A painting robot's hose sleeve has to be held still beside the foot of the arm. Please design the bracket for its holder.

The column ends in a steel plate, 180 mm square and 20 mm thick. Take the middle of its top face as datum. The bracket goes on the plate's edge at x = 90, centred on y = −50. The arm's riser, 176 mm across, stands on the plate.

The holder's shape is given: it sits on a flat top 20 mm above the plate, astride a 15 mm wide bar with two cheeks 15.6 mm apart. Its foot is 20 mm long in x. Its M5 × 16 screw comes down at x = 113 and reaches 6 mm below that top. The sleeve's middle lies 31 mm above it.

A snagged sleeve can pull with 150 N. We make 150 robots a year.

The holder's cheeks want a 15 mm wide bar, so I saw the lug from 40 × 15 mm flat steel and weld it to the plate's edge. S235 welds to the plate without trouble.

It is 40 mm high: 20 mm lie against the plate's edge and 20 mm stand above it. It reaches 36 mm out, which puts the screw 23 mm from the plate and leaves 13 mm beyond it, enough for the holder's 20 mm foot.

The pull acts 61 mm above the middle of the weld: 150 × 61 = 9.2 N m. The weld holds only round the joint's rim. Its two upright fillets, 20 mm long with a 3 mm throat, have 2 × 3 × 20² / 6 = 400 mm³, and 9,150 / 400 = 23 MPa. S235 yields at 235 MPa, so the holder sets the sizes, not the load.

The M5 thread is 8 mm deep for 6 mm of screw. It is drilled and tapped after welding, so heat can't shift it.

CAD program (CadQuery, mm):

```python
"""Hose lug, as wide as the holder's cheeks want. The holder's screw goes in at the origin, which lies at (113, -50, 20) from the middle of the plate's top face."""

import cadquery as cq

CLAMP_W = 15
LUG = (36, 40)
LUG_HOLE = 23
PITCH = {2.5: 0.45, 3: 0.5, 4: 0.7, 5: 0.8, 6: 1, 8: 1.25, 10: 1.5}


def cutter(*steps):
    """The room of a hole below z = 0, from (diameter, depth) down its wall."""
    wall = [(d / 2, -z) for d, z in steps[1:]]
    return (
        cq.Workplane("XZ")
        .polyline([(0, 1), (steps[0][0] / 2, 1), *wall])
        .close()
        .revolve(360, (0, 0, 0), (0, 1, 0))
    )


def tapped(m, depth):
    core, drilled = m - PITCH[m], depth + 2 * PITCH[m]
    return cutter((m, 0), (m, depth), (core, depth), (core, drilled), (0, drilled + 0.18 * core))


lug = (
    cq.Workplane("XY")
    .center(LUG[0] / 2 - LUG_HOLE, 0)
    .rect(LUG[0], CLAMP_W)
    .extrude(-LUG[1])
    .cut(tapped(5, 8))
)

result = lug
```
